- Top or bottom member of a cargo door's welded frame; one part for both places, turned over.
- Datum: the door's pivot axis, measured towards the lock.
- At the axis it meets a round upright of 20 mm diameter. At the other end it meets an upright 40 mm wide and 20 mm deep, centred at 497 mm, with its outer edge at 517.
- Flat skins are bonded to both sides of the frame, 20 mm apart.
- On the top member's outer edge, at 250 mm, an M6 rivet nut (9 mm hole) takes the pin of the door stop.
- Water that gets into the bottom member must run out.
- Someone may pull the open door's free edge sideways with 100 N.
- Rain and washing. 1,600 a year.

Two flat skins 20 mm apart ask for a tube 20 mm deep. A height of 40 mm matches the lock upright, so the two can meet in a 45 degree mitre that closes both tubes and leaves a clean corner at 517 mm.

The wall is 2 mm. If one rail had to take the whole pull, 100 N x 0.517 m = 52 N m on 1,440 mm³ is 36 MPa, which 6063 bears even where welding has softened it.

At the pivot end the tube is coped to the round upright's 20 mm, so it fits closely round it for the weld.

One 9 mm hole goes through the outer wall only, at 250 mm. In the top rail it holds the rivet nut. Turned over at the bottom, the same hole is the drain. The tube is sawn from stock, then the cope is milled and the hole drilled.

The model, in CadQuery:

```python
"""Door rail."""

import cadquery as cq

GAP = 4
SEAMS = (-562, -290, 245, 780, 1083)
BEAM_WALL = 2
STILE_D = 20
PIVOT_BACK = 14
DOOR_TUBE = 40
CHECK_STUDS = (150, 250)
RIVET_HOLE = 9
DOOR_REACH = SEAMS[2] - SEAMS[1] - GAP - PIVOT_BACK

COPE_X = 6
LOCK_STILE_X = DOOR_REACH - DOOR_TUBE / 2

rail = (
    cq.Workplane("YZ", origin=(COPE_X, 0, 0))
    .rect(STILE_D, DOOR_TUBE)
    .rect(STILE_D - 2 * BEAM_WALL, DOOR_TUBE - 2 * BEAM_WALL)
    .extrude(DOOR_REACH + DOOR_TUBE - COPE_X)
)

mitre = (
    cq.Workplane("XZ")
    .polyline([
        (LOCK_STILE_X - DOOR_TUBE, -DOOR_TUBE),
        (LOCK_STILE_X + DOOR_TUBE, DOOR_TUBE),
        (DOOR_REACH + 2 * DOOR_TUBE, DOOR_TUBE),
        (DOOR_REACH + 2 * DOOR_TUBE, -DOOR_TUBE),
    ])
    .close()
    .extrude(STILE_D, both=True)
)

stile = cq.Workplane("XY").circle(STILE_D / 2).extrude(DOOR_TUBE, both=True)

# for the check above, a drain below
rivet_hole = (
    cq.Workplane("XY")
    .center(CHECK_STUDS[1], 0)
    .circle(RIVET_HOLE / 2)
    .extrude(DOOR_TUBE)
)

result = rail.cut(mitre).cut(stile).cut(rivet_hole)
```
